Dry gas is fed into the motor room of a vacuum pump and must leave only along the shaft, to keep process gas out. This part closes the room from above.

Datum: the flat deck round the room, 132 mm across.
- The room's bore is 80.1 mm.
- Gas arrives in a 15 mm pocket sunk 8 mm into the deck, centred 46 mm from the axis. The pocket breaks into the bore and is open at the top.
- Four M4 threads, 10 mm deep, on a 96 mm circle.
- The shaft, 28.6 mm, turns at 37,800 rpm and can move 0.2 mm sideways here.
- A rotor nut, 49 mm across, turns 9.25 mm above the deck.
- Gas flow about 20 cm³ a minute at normal pressure; fore-vacuum, bare surfaces.
- 600 a year.

The gas must find one way out, so the cover's bore is the part that matters. At 29.4 mm it leaves 0.4 mm round the shaft, twice the sideways movement, along 11.5 mm of length.

An 80 mm spigot centres that bore in the room. It is only 4 mm deep, so the lower half of the gas pocket stays open into the room. The pocket's far edge lies 53.5 mm from the axis, and the 110 mm flange covers it.

The flange is 7.5 mm thick, which leaves 1.75 mm under the rotor nut. Four M4 screws sit in counterbores 4 mm deep. Bore and spigot are turned from aluminium 6061-T6, which stays bare.

The part in CadQuery (millimetres):

```python
"""Motor cover."""

import cadquery as cq

COVER_FLANGE = 7.5
CORE_R = 40
SLEEVE_R = 14.3

gap_r = SLEEVE_R + 0.4
cover = (
    cq.Workplane("XZ")
    .polyline([
        (gap_r, -4),
        (CORE_R - 0.5, -4),
        (CORE_R, -3.5),
        (CORE_R, 0),
        (55, 0),
        (55, COVER_FLANGE),
        (gap_r, COVER_FLANGE),
    ])
    .close()
    .revolve(360, (0, 0, 0), (0, 1, 0))
    .faces(">Z")
    .workplane(origin=(0, 0, COVER_FLANGE))
    .polarArray(48, 0, 360, 4)
    .cboreHole(4.5, 8, 4)
)

result = cover
```
